A hollow shaft in a robot's forearm is driven by a 9 mm wide HTD 5M belt from a 24-tooth pulley, at two thirds of that pulley's speed, and needs its driven pulley: 300 a year, 2.6 N m peak, 3600 rpm, in a dry housing. Measured forward from the belt's middle, the shaft's 35 mm seat begins at 11 mm, with a 5 mm wide key standing 1.2 mm proud, and the inner ring of the shaft's bearing, 41 mm across, waits at 26.5 mm; from 13 mm on, everything must turn inside a 50 mm bore. A hollow screw in the shaft, with a head 41 mm across and 3.5 mm thick, clamps the pulley against that ring. The pulley also has to house a 20 x 42 x 12 mm bearing for an inner shaft, from 6.5 mm behind the belt's middle, followed by a 1.5 mm spring washer. The small pulley guides the belt only on its rear side.

Two thirds of the speed means 36 teeth, 56.2 mm across the tips. That is wide enough to hide the inner shaft's bearing under the belt, which saves length.

The 42 mm seat is 17 mm deep: 12 for the bearing, 1.5 for the spring and 3.5 for the screw head. Almost 5 mm of steel remains between it and the tooth grooves. The seat's floor lies at 10.5 mm, half a millimetre behind the end of the shaft, so the screw clamps the pulley and not the shaft.

In front, a 47 mm hub runs clear in the 50 mm bore. Its end is bevelled to 41 mm so that it presses only on the bearing's inner ring. One flange on the front side guides the belt where the small pulley leaves it open; the rear stays open, so the belt slips on from there.

C45 bar suits this: bore, seat and rim are turned, the grooves milled and the keyway broached. In one piece with the pulley, the flange would stand 5.2 mm above the grooves' floors and leave a cutter of their form no way out. It is therefore a separate steel ring, 62.2 mm outside and 1.5 mm thick, bonded over the hub against the front of the teeth once these are milled; the cutter runs out 2.4 mm above the hub. The ring is 47.05 mm inside, which leaves room for the adhesive. It is a piece of its own, so the program draws the pulley without it.

CAD program (CadQuery, mm):

```python
"""A4 shaft pulley."""

import math
import cadquery as cq

LEAD_IN = 0.5


def polar(radius, degrees):
    return radius * math.cos(math.radians(degrees)), radius * math.sin(math.radians(degrees))


TAIL = -110
BELT_PITCH = 5
GROOVE_DEPTH, GROOVE_RADIUS, GROOVE_FLARE, GROOVE_TIP = 2.2, 1.6, 6, 0.5
LARGE_TEETH = 36
TOOTH_LENGTH = 11
A4_BELT = -132.5
HOUSING_BORE = 50
BEARINGS = {"6004": (20, 42, 12), "6907": (35, 55, 10)}
TAIL_BEARING = TAIL + 4
TUBE_KEY = (5, 3, 12, 1.8)
WAVE_SPRING = (35, 41, 1.5)


def pulley_radius(teeth):
    return round(teeth * BELT_PITCH / math.tau - 0.57, 2)


def groove_centres(teeth):
    """The centres of an HTD groove's round floor, on the x axis, and of the round tip on its +y side."""
    r, flare = pulley_radius(teeth), cq.Vector(*polar(1, GROOVE_FLARE))
    floor = cq.Vector(r - GROOVE_DEPTH + GROOVE_RADIUS, 0)
    foot = floor + cq.Vector(*polar(GROOVE_RADIUS + GROOVE_TIP, 90 + GROOVE_FLARE))
    return floor, foot + flare * (math.sqrt(foot.dot(flare) ** 2 - foot.Length ** 2 + (r - GROOVE_TIP) ** 2) - foot.dot(flare))


def pulley_grooves(teeth, low, high):
    """A rim of HTD 5M form: round floors, flared flanks and round tips."""
    r, (floor, tip), across = pulley_radius(teeth), groove_centres(teeth), cq.Vector(*polar(1, 90 + GROOVE_FLARE))
    out, root = tip.normalized(), r - GROOVE_DEPTH
    side = [floor + across * GROOVE_RADIUS, tip - across * GROOVE_TIP, tip + (out - across).normalized() * GROOVE_TIP, out * r]
    side = [(p.x, p.y) for p in side]
    other = [(x, -y) for x, y in side]

    def turned(point, k):
        (x, y), (c, s) = point, polar(1, 360 * k / teeth)
        return x * c - y * s, x * s + y * c

    rim = cq.Workplane("XY", origin=(0, 0, low)).moveTo(*other[3])
    for k in range(teeth):
        rim = (
            rim.threePointArc(turned(other[2], k), turned(other[1], k))
            .lineTo(*turned(other[0], k))
            .threePointArc(turned((root, 0), k), turned(side[0], k))
            .lineTo(*turned(side[1], k))
            .threePointArc(turned(side[2], k), turned(side[3], k))
            .threePointArc(turned(polar(r, 180 / teeth), k), turned(other[3], (k + 1) % teeth))
        )
    return rim.close().extrude(high - low)


def keyway_reach(diameter, key):
    return diameter / 2 - key[3] + key[1] + 0.2


LARGE_HALF = 6.5  # from the middle of a shaft pulley's belt to its open face
REAR_BEARING = A4_BELT - LARGE_HALF
MIDDLE_SPRING = REAR_BEARING + BEARINGS["6004"][2]  # presses on that bearing's outer ring, which slides as the aluminium arm grows more than the steel shaft
HUB_HEAD_THICK = 3.5
HUB_FLOOR = MIDDLE_SPRING + WAVE_SPRING[2] + HUB_HEAD_THICK

seat, bore, end = BEARINGS["6004"][1], BEARINGS["6907"][0], TAIL_BEARING - A4_BELT
floor, hub = HUB_FLOOR - A4_BELT, HOUSING_BORE / 2 - 1.5
top = TOOTH_LENGTH / 2
reach = keyway_reach(bore, TUBE_KEY)

# Its front is open down to the hub, over which the grooves' cutter runs out.
# The flange, a separate ring, is bonded on there afterwards.
pulley = (
    pulley_grooves(LARGE_TEETH, -LARGE_HALF, top)
    .faces(">Z").workplane(origin=(0, 0, 0)).circle(hub).extrude(end - top)
    .faces(">Z").edges().chamfer(3)
)

# bearing seat with its lead-in
pulley = (
    pulley.faces("<Z").workplane(origin=(0, 0, 0)).hole(seat, floor + LARGE_HALF)
    .faces("<Z").edges(cq.selectors.NearestToPointSelector((0, 0, -LARGE_HALF))).chamfer(LEAD_IN)
)

# bore and keyway
pulley = (
    pulley.faces(">Z").workplane(origin=(0, 0, 0)).hole(bore)
    .faces(">Z").workplane(origin=(0, 0, 0))
    .center(reach / 2, 0).rect(reach, TUBE_KEY[0] + 0.02).cutThruAll()
)

result = pulley
```
